Two of a carriage's four track rollers must be adjustable, to take up play on the rods. This is their axle. It should shift the roller at least 0.3 mm each way, by hex key from below, with the carriage on its rods.

Datum is the lower face of the roller's inner ring; up is positive. The roller has an 8 mm bore and is 11 mm wide. Below it, the carriage has an 11 mm hole from -2.5 to -0.5, and nothing may stand below -2.5. Above the roller is a steel spacer with a 7 mm bore, from 11 to 15.5. Then comes the carriage's roof, with an M5 screw from above whose tip reaches down to 9. The screw clamps ring and spacer against the roof with 4.5 kN.

At worst the roller pushes 950 N along its axis. 1,200 a year, indoors.

The head and the upper journal turn in the carriage; the pin between them is offset by 0.4 mm. Half a turn therefore moves the roller 0.4 mm either way from the middle.

The head is 10.96 mm in diameter and 2.5 high, so it fits its hole with 0.04 of play and ends flush below. It has a 4 mm hex socket. The pin is 7.96 mm and 10.8 long, just short of the ring's width, so the clamping force goes through ring and spacer. The journal is 6.96 mm and ends at 15, half a millimetre below the roof, so the screw can draw the axle up.

The M5 thread inside the journal leaves π/4 x (6.96² - 5²) = 18.4 mm². At 4.5 kN that is at most 245 MPa, too near the limit of plain steel, so the axle is 42CrMo4 in its tempered state. It is turned on two centres. A 45° cone from pin to journal leads the pin into the roller's ring.

The part in FreeCAD (millimetres):

```python
"""Eccentric axle, drawn upside down: z = 0 is the brief's datum, but the head points to +z, which is down in the carriage."""

import math
import FreeCAD as App
import Part
from FreeCAD import Vector

UP = Vector(0, 0, 1)
DOWN = Vector(0, 0, -1)
THREAD_PITCH = {3: 0.5, 4: 0.7, 5: 0.8, 6: 1}
DRILL_POINT = 140
ROD_Z = 38
CARRIAGE_Z0 = 30
ROLLER_BORE = 8
ROLLER_W = 11
ROLLER_Z0 = ROD_Z - ROLLER_W / 2
HEAD_HOLE_D = 11
SPACER_BORE = 7
AXLE_PLAY, AXLE_LEAD_IN = 0.04, 0.3  # before plating
AXLE_HEAD_D, AXLE_HEAD_H, AXLE_KEY = HEAD_HOLE_D - AXLE_PLAY, ROLLER_Z0 - CARRIAGE_Z0, 4  # flush with the carriage's underside
AXLE_SOCKET_DEPTH, AXLE_HOLE_DEPTH = 3, 3.3
PIN_D, PIN_L, JOURNAL_D = ROLLER_BORE - AXLE_PLAY, ROLLER_W - 0.2, SPACER_BORE - AXLE_PLAY
THROW, ECCENTRIC_L, ECCENTRIC_THREAD = 0.4, 15, 7.5
ECCENTRIC_M = 5


def tap_drill(m):
    return m - THREAD_PITCH[m]


def point_length(d):
    return d / 2 / math.tan(math.radians(DRILL_POINT / 2))


def drill_depth(m, thread):
    return thread + 3 * THREAD_PITCH[m]


def bored(shape, d, depth, start, direction):
    return shape.cut(Part.makeCylinder(d / 2, depth, start, direction))


def drilled(shape, d, depth, start, direction):
    shape = bored(shape, d, depth, start, direction)
    point = Part.makeCone(d / 2, 0, point_length(d), start + direction * depth, direction)
    return shape.cut(point).removeSplitter()


def tapped(shape, m, thread, start, direction):
    shape = drilled(shape, tap_drill(m), drill_depth(m, thread), start, direction)
    return bored(shape, m, thread, start, direction).removeSplitter()


def axle(throw, length):
    """A socket head on z = 0, the roller's pin under it, and then the journal; a cone leads from one to the other."""
    top = Vector(0, 0, AXLE_HEAD_H)
    pin = Part.makeCylinder(PIN_D / 2, PIN_L, Vector(throw, 0, -PIN_L))
    pin = pin.common(Part.makeCone(JOURNAL_D / 2, JOURNAL_D / 2 + PIN_L, PIN_L, Vector(0, 0, -PIN_L)))
    journal = Part.makeCylinder(JOURNAL_D / 2, length, Vector(0, 0, -length))
    head = Part.makeCylinder(AXLE_HEAD_D / 2, AXLE_HEAD_H)
    part = pin.fuse(journal).removeSplitter().fuse(head).removeSplitter()
    ends = [e for e in part.Edges
            if min(abs(e.CenterOfMass.z + length), abs(e.CenterOfMass.z - AXLE_HEAD_H)) < 1e-3]
    part = part.makeChamfer(AXLE_LEAD_IN, ends)

    corner = AXLE_KEY / 2 / math.cos(math.radians(30))
    points = [top + Vector(corner * math.cos(math.radians(60 * k)), corner * math.sin(math.radians(60 * k)), 0)
              for k in range(6)]
    socket = Part.Face(Part.makePolygon(points + points[:1])).extrude(DOWN * AXLE_SOCKET_DEPTH)
    part = part.cut(socket).removeSplitter()
    return drilled(part, AXLE_KEY, AXLE_HOLE_DEPTH, top, DOWN)


blank = axle(THROW, ECCENTRIC_L)
result = tapped(blank, ECCENTRIC_M, ECCENTRIC_THREAD, Vector(0, 0, -ECCENTRIC_L), UP)
Part.show(result)
```
